Please design the sheet that a servo rotor's core is piled from. The core is 50 mm long, in two halves, and carries eight magnets round each half.

Datum is the shaft's axis, with 0° at its groove. The shaft's knurled seat is 30.08 mm across; the groove is 4 mm wide and its floor lies 13.2 mm from the axis. Magnets sit on a 27.5 mm radius, each spanning 38° with radial edges 1.5 mm high, at 45° pitch. The front row must sit 3.75° one way from the groove and the rear row 3.75° the other way, and the magnets need locating while their glue sets.

Peak torque is 14.3 N m and top speed 2,800 rpm. Keep the rotor light. We need 1,200,000 sheets a year, all from one tool.

One tool has to serve two magnet rows set 7.5° apart. So the poles lie 3.75° off the locating tab, and the front half of the stack is simply turned over.

The sheet is 0.5 mm M400-50A. A compound die cuts bore and rim in one stroke, so they run true to each other. The strip comes with bonding varnish, which makes each half a solid block.

The 30 mm bore presses on the knurl. The tab is 3.9 mm wide in the 4 mm groove and stops 0.3 mm above its floor, so it clocks the sheet without disturbing the press fit. Eight pips, 3.1 mm wide and 0.9 mm high, stand between the magnets with about 0.13 mm of play a side, below the magnets' 1.5 mm edges.

Eight 5.5 mm holes remove 11% of the sheet. They lie almost under the pole centres, where the ring behind the magnets carries least flux.

CAD program (FreeCAD, mm):

```python
"""Rotor lamination. The poles lie half the skew off the tab, so that the stack that is turned over sets its magnets off by the whole."""

import math
import FreeCAD as App
import Part
from FreeCAD import Vector

SHEET_T = 0.5
POLES = 8
SKEW = 7.5
ROTOR_OD, ROTOR_BORE, ROTOR_HOLE_D, ROTOR_HOLE_R = 55, 30, 5.5, 21.2
PIP_W, PIP_H, PUNCH_R = 3.1, 0.9, 0.3  # pips on the rotor sheets space the magnets
SPLINE_W, SPLINE_FLOOR, TAB_PLAY = 4, 13.2, 0.1  # a groove along the rotor seat clocks the sheets by their tab

ORIGIN, Z = Vector(0, 0, 0), Vector(0, 0, 1)


def panel(u0, u1, v0, v1, radius):
    """A rectangle of sheet, by its edges, its corners rounded."""
    box = Part.makeBox(u1 - u0, v1 - v0, SHEET_T, Vector(u0, v0, 0))
    corners = [e for e in box.Edges if e.BoundBox.ZLength > SHEET_T / 2]
    return box.makeFillet(radius, corners)


def polar(r, angle):
    return r * math.cos(math.radians(angle)), r * math.sin(math.radians(angle))


ROTOR_HOLES = [polar(ROTOR_HOLE_R, k * 360 / POLES) for k in range(POLES)]

tab = (SPLINE_W - TAB_PLAY) / 2
first_pole = 180 / POLES + SKEW / 2

# the seam of the disc lies under the first pip
disc = Part.makeCylinder(ROTOR_OD / 2, SHEET_T).rotated(ORIGIN, Z, first_pole)
pip = panel(ROTOR_OD / 2 - PIP_H, ROTOR_OD / 2 + PIP_H, -PIP_W / 2, PIP_W / 2, PUNCH_R)
sheet = disc.multiFuse([pip.rotated(ORIGIN, Z, first_pole + k * 360 / POLES) for k in range(POLES)])
sheet = sheet.cut(Part.makeCylinder(ROTOR_BORE / 2, SHEET_T))
sheet = sheet.fuse(panel(SPLINE_FLOOR + 0.3, ROTOR_BORE / 2 + 1, -tab, tab, PUNCH_R)).removeSplitter()
sheet = sheet.cut([Part.makeCylinder(ROTOR_HOLE_D / 2, SHEET_T, Vector(x, y, 0)) for x, y in ROTOR_HOLES])

result = sheet
Part.show(result)
```
